Design the block that holds the idler of a toothed belt and lets us tension it. Take the point where the idler's axis meets the block's top as datum.

The idler turns on a 5 mm sleeve that stands on the block, clamped by an M3 screw down the axis. The belt's middle runs 6.75 mm above the datum and pulls away from the end plate with up to 150 N. The end plate's inner face is 17 mm behind the axis in normal use. Through it come two M4 screws that pull, 5.5 mm to each side and 4.5 below the datum, and one M4 screw that pushes, in the middle and 10 below. They reach up to 15 mm past the plate. To thread a new belt the idler must move 7 mm away from the plate.

At its end stop a carriage passes round the block with a notch 22 mm wide, whose end is 12 mm ahead of the axis and has corners of 2 mm radius. That is where the carriage meets its rubber buffer; at full speed and peak force it presses the buffer in and comes 3.9 mm nearer. Indoor use; 500 a year.

The belt pulls above the screws, so the block wants to tip. About the pull screws the moment is 150 N × 11.25 mm. The push screw sits 5.5 mm lower and answers with 307 N, so the three screws hold the block level as well as in place, and no slide is needed.

A plain block does it: 20 mm long, 20 wide and 12 high, milled from aluminium 6061. The width leaves 1 mm each side in the carriage's notch, and the front is 7 mm ahead of the axis, 5 short of the notch's end. With the buffer pressed in by 3.9 mm, 1.1 is left there and 0.65 at the notch's rounded corners, so the block still clears. The rear face stands 4 mm from the plate, which is the travel left for tensioning.

The two M4 threads are 15 mm deep, so the screws never bottom even with the block against the plate. With the idler let back 7 mm they still hold by 4 mm. The M3 thread for the idler goes right through.

CAD program (CadQuery, mm):

```python
"""Idler block."""

import cadquery as cq

beam_l = 796
beam_end = beam_l / 2
idler_lift = 4
x_shelf_z, x_idler_x, idler_gap = 64, 381, 4
pull_screw = (5.5, 63.5)
PITCH = {2.5: 0.45, 3: 0.5, 4: 0.7, 5: 0.8, 8: 1.25}
SIDES = (-1, 1)


def tapped(point, m, depth, spare=3):
    """A blind thread, with its core hole some pitches deeper."""
    core = m - PITCH[m]
    core_depth = depth + spare * PITCH[m]
    return (
        cq.Workplane("XY", origin=point)
        .polyline([
            (0, 0),
            (0, m / 2),
            (-depth, m / 2),
            (-depth, core / 2),
            (-core_depth, core / 2),
            (-core_depth - 0.3 * core, 0),
        ])
        .close()
        .revolve(360, (0, 0, 0), (1, 0, 0))
    )


def make_idler_block():
    """Two screws pull it toward the end plate to tension the belt; a third pushes back and locks it."""
    back, top = beam_end - idler_gap - x_idler_x, x_shelf_z + idler_lift
    part = (
        cq.Workplane("XY")
        .box(back + 7, 20, 12, centered=False)
        .translate((-7, -10, -12))
        .faces(">Z")
        .workplane(origin=(0, 0, 0))
        .hole(3)
    )
    for s in SIDES:
        part = part.cut(tapped((back, s * pull_screw[0], pull_screw[1] - top), 4, 15))
    return part


result = make_idler_block()
```
